- Upright hinge pin in the waist rail of a load-carrying exoskeleton. The hinge turns a little at every step.
- The hinge is 45 mm high: five fingers of 9 mm, one above the other. Top, middle and bottom belong to one link and have bushes of 8 mm bore. The two between belong to the next link and have plain 8.01 mm holes.
- The knuckles are 15 mm across, and nothing may stand out beyond them.
- Below, a DIN 6799 clip of size 7, 0.9 mm thick, keeps the pin in; it must come out again in a field workshop.
- Load: the rail bends the hinge with 53 N m standing, and 106 N m in a hard step.
- Runs dry, in sweat and grit.
- 1,000 a year.

Bending decides this pin. 106 N m across outer fingers 36 mm apart is 2,940 N on each; over the 9 mm to the next finger that makes 26.5 N m. The 8 mm pin then sees about 620 MPa, so it is 420 stainless, turned, hardened and ground. The hard, smooth shank also suits the dry bushes.

A 5 mm bore takes out 39 % of the weight but only 15 % of the bending strength, because the middle of a pin does little.

The shank is 7.97 mm, loose in every finger, so the pin lifts out once the clip is off. The head is 11 mm across and 1.5 mm high, inside the knuckle's 15 mm. Under it, a relief of 7.6 mm lets the grinding wheel run out. The clip's groove starts 45.2 mm below the head, which leaves 0.2 mm of end play, and 1.85 mm of shank stands below the groove to back the clip.

The part in CadQuery (millimetres):

```python
"""Rail pin. Its head lies on z = 0; a relief under it lets the grinding wheel run out."""

import cadquery as cq

LEAD_IN = 0.6  # on the diameter
END_PLAY = 0.2
RAIL_H = 45
RAIL_PIN, RAIL_PIN_BORE, RAIL_PIN_PLAY = 8, 5, 0.03  # hollow, hardened and ground
RAIL_PIN_HEAD, RAIL_PIN_HEAD_T, RAIL_PIN_TIP, RAIL_PIN_RELIEF = 11, 1.5, 2.8, 7.6  # it is loose between its head and a clip
CLIP_GROOVE = 7
CLIP_GROOVE_W = 0.95

shank, neck, relief, head, bore = (size / 2 for size in (RAIL_PIN - RAIL_PIN_PLAY, CLIP_GROOVE, RAIL_PIN_RELIEF, RAIL_PIN_HEAD, RAIL_PIN_BORE))
groove, top = -RAIL_H - END_PLAY, RAIL_PIN_HEAD_T
under, end, lead = groove - CLIP_GROOVE_W, groove - RAIL_PIN_TIP, LEAD_IN / 2

result = (
    cq.Workplane("XZ")
    .polyline([
        (bore, end + lead), (bore + lead, end), (shank - 0.6, end), (shank, end + 0.6),
        (shank, under), (neck, under), (neck, groove), (shank, groove),
        (shank, -CLIP_GROOVE_W), (relief, -CLIP_GROOVE_W), (relief, 0),
        (head, 0), (head, top - 0.4), (head - 0.4, top), (bore + lead, top), (bore, top - lead),
    ])
    .close()
    .revolve(360, (0, 0, 0), (0, 1, 0))
)
```
